A belt turns the ball screw that lifts a wafer robot's arm. Design the pulley on this screw, 400 a year.

Heights are from the top face of the screw's upper bearing. The pulley sits on a 10 mm journal between the bearing's inner ring, 15.1 mm across, and the screw's 12 mm shoulder at 14 mm. A lock nut below draws them together, so the lift force of up to 480 N passes through the pulley. The journal has a flat 0.5 deep at 9 mm.

The belt is GT3 with 3 mm pitch, 9 mm wide, its middle at 9 mm. It comes from a flanged 18-tooth pulley at 3600 rpm. The screw's lead is 10 mm and the lift must make 240 mm/s. Torque peaks at 0.9 N m.

The bearing housing closes to a 15 mm bore round the pulley's lower end and stops at 3 mm height. Belt dust must not reach the bearings. Bolt heads come down to 15.6 mm.

240 mm/s at 10 mm a turn is 1440 rpm, so the ratio is 2.5 and the pulley needs 18 x 2.5 = 45 teeth.

It is also a spacer in the screw's axial load path. Its length of 14 mm fills the space from bearing to shoulder. The lock nut's clamp adds to the lift force: tightened to 8 N m, its M10 thread pulls with about 8 / (0.2 x 0.01) = 4000 N. The shoulder's ring of 34.6 mm² then presses on the pulley with up to 4480 / 34.6 = 129 MPa, under half of the 275 MPa at which 6061-T6 yields. I turn it from bar and mill the tooth gaps while it still stands on the bar, so they run true to the bore.

The lower 4 mm are a boss of 14.5 mm diameter. It rests on the inner ring alone and leaves a gap of only 0.25 mm in the housing's bore, which keeps belt dust out. The teeth begin 1 mm above the housing.

The toothed face is 10 mm wide for a 9 mm belt. It has no flanges, because those on the motor's pulley guide the belt. An M4 set screw, sunk below the teeth, bears on the journal's flat.

CAD program (CadQuery, mm):

```python
"""Lift pulley. z = 0 is the lower edge of the teeth, 4 mm above the bearing's top face."""

import math
import cadquery as cq

CLEAR = {2: 2.4, 2.5: 2.9, 3: 3.4, 4: 4.5, 5: 5.5, 6: 6.6, 8: 9}
BEARINGS = {"607": (7, 19, 6), "608": (8, 22, 7), "7000": (10, 26, 8), "71801": (12, 21, 5), "6806": (30, 42, 7), "6808": (40, 52, 7), "71813": (65, 85, 10),
            "9008": (90, 106, 8)}
BELT_PITCH = 3
BELT_LAND = 0.38
BELT_TOOTH = 1.14
TOOTH_TIP_R, TOOTH_FLANK_R, TOOTH_FLANK_SET, TOOTH_CORNER = 0.85, 1.52, 0.61, 0.25  # the 3 mm GT tooth; a flank's centre lies so far beyond its middle
GROOVE_EASE, FACE = 1.35, 10  # a groove has the tooth's form and depth, with radii larger by GROOVE_EASE / teeth, so that the tooth can roll in
TEETH = {"motor": 18, "lift": 45, "driven": 72, "spline": 32, "shaft": 96, "shoulder": 56, "elbow": 28, "post": 22, "wrist": 44}
DRIVE_Z = 32.5  # middle of the belt; this and FOOT_Z, the bearings' lower end, are heights from the underside of the robot's base
SCREW_JOURNAL = 10
FOOT_Z = 7.5
LIFT_BOSS_D = 14.5
FOOT_SHOULDER_Z = FOOT_Z + 2 * BEARINGS["7000"][2]


def polar(r, angle):
    return r * math.cos(math.radians(angle)), r * math.sin(math.radians(angle))


def solve(f, low, high):
    for _ in range(50):
        middle = (low + high) / 2
        low, high = (middle, high) if f(middle) * f(low) > 0 else (low, middle)
    return low


def pitch_r(pulley):
    return TEETH[pulley] * BELT_PITCH / math.tau


def tip_d(pulley):
    return 2 * (pitch_r(pulley) - BELT_LAND)


def profile(*corners):
    """Half the section of a turned piece, from (diameter, z) corners."""
    return cq.Workplane("XZ").polyline([(d / 2, z) for d, z in corners]).close()


def arc_middle(centre, start, end, r):
    return centre + (start + end - centre * 2).normalized() * r


def flip(point):
    return cq.Vector(point.x, -point.y)


def groove(pulley):
    """The tooth gap on +x of a 3MGT pulley: a round bottom in which the belt's tooth beds, two flanks, and round corners."""
    tip, ease = tip_d(pulley) / 2, GROOVE_EASE / TEETH[pulley]
    bottom_r, flank_r = TOOTH_TIP_R + ease, TOOTH_FLANK_R + ease
    bottom = cq.Vector(tip - BELT_TOOTH + bottom_r, 0)  # the centres of the three arcs
    flank = bottom + cq.Vector(math.sqrt((flank_r - bottom_r) ** 2 - TOOTH_FLANK_SET ** 2), -TOOTH_FLANK_SET)
    angle = solve(lambda a: (flank - cq.Vector(*polar(tip - TOOTH_CORNER, a))).Length - flank_r - TOOTH_CORNER, 0, 180 / TEETH[pulley])
    corner = cq.Vector(*polar(tip - TOOTH_CORNER, angle))
    low, high = (flank + (centre - flank).normalized() * flank_r for centre in (bottom, corner))
    edge = cq.Vector(*polar(tip, angle))
    corner_middle = arc_middle(corner, edge, high, TOOTH_CORNER)
    flank_middle = arc_middle(flank, high, low, flank_r)
    return (
        cq.Workplane("XY")
        .moveTo(tip + 1, 0)
        .lineTo(edge.x, edge.y)
        .threePointArc(corner_middle, high)
        .threePointArc(flank_middle, low)
        .threePointArc((tip - BELT_TOOTH, 0), flip(low))
        .threePointArc(flip(flank_middle), flip(high))
        .threePointArc(flip(corner_middle), flip(edge))
        .close()
    )


def grooves(pulley, depth):
    gap = groove(pulley).extrude(depth).val()
    return cq.Workplane("XY").polarArray(0, 0, 360, TEETH[pulley]).eachpoint(lambda loc: gap.moved(loc), True)


boss = FOOT_SHOULDER_Z - (DRIVE_Z - FACE / 2)
tip = tip_d("lift") / 2
rim = cq.Workplane("YZ", origin=(tip, 0, FACE / 2))

result = (
    profile((SCREW_JOURNAL, boss), (LIFT_BOSS_D, boss), (LIFT_BOSS_D, 0), (tip_d("lift"), 0), (tip_d("lift"), FACE), (SCREW_JOURNAL, FACE))
    .revolve(360, (0, 0, 0), (0, 1, 0))
    .cut(grooves("lift", FACE))
    .cut(rim.circle(4 / 2).extrude(-tip))
    .cut(rim.circle(CLEAR[4] / 2).extrude(-7))
)
```
